A drone of 31 kg lands on two level skid tubes, each 20 mm in diameter and 664 mm long, and needs a soft foot near each of the four tube ends, 600 a year in all. Measured from a tube's middle, its metal fittings end at 93 mm and reach 12.5 mm below its axis; they should stay off the ground when the drone stands, and the tube's end plug is no wider than the tube. Each foot carries 76 N standing and 456 N in a hard landing on one skid, on stones, ash and wet grass, and crews should be able to replace it by hand.

Foam tube, cut to length, needs no tooling and gives way on stones. The outside is 34 mm, so the skid's axis stands 17 mm up and the fittings clear flat ground by 4.5 mm before the foam is squeezed. A hard landing can use up that gap, and the metal fittings then touch; a fatter foot would help, but weighs more and catches more grass.

The bore is 19.4 mm. Stretched over the 20 mm tube it grips without glue, and a worn foot can be pulled off over the end plug.

Each foot is 160 mm long. Pushed on to the tube's end, it leaves about 80 mm of bare tube before the nearest fitting and puts the support far out, where it best resists tipping fore and aft.

CAD program (CadQuery, mm):

```python
"""Skid sleeve."""

import cadquery as cq

LEG_D = 20
FOAM_D = 34
FOAM_L = 160
FOAM_WALL = (FOAM_D - LEG_D) / 2 + 0.3

result = (
    cq.Workplane("YZ")
    .circle(FOAM_D / 2)
    .circle(FOAM_D / 2 - FOAM_WALL)
    .extrude(FOAM_L)
)
```
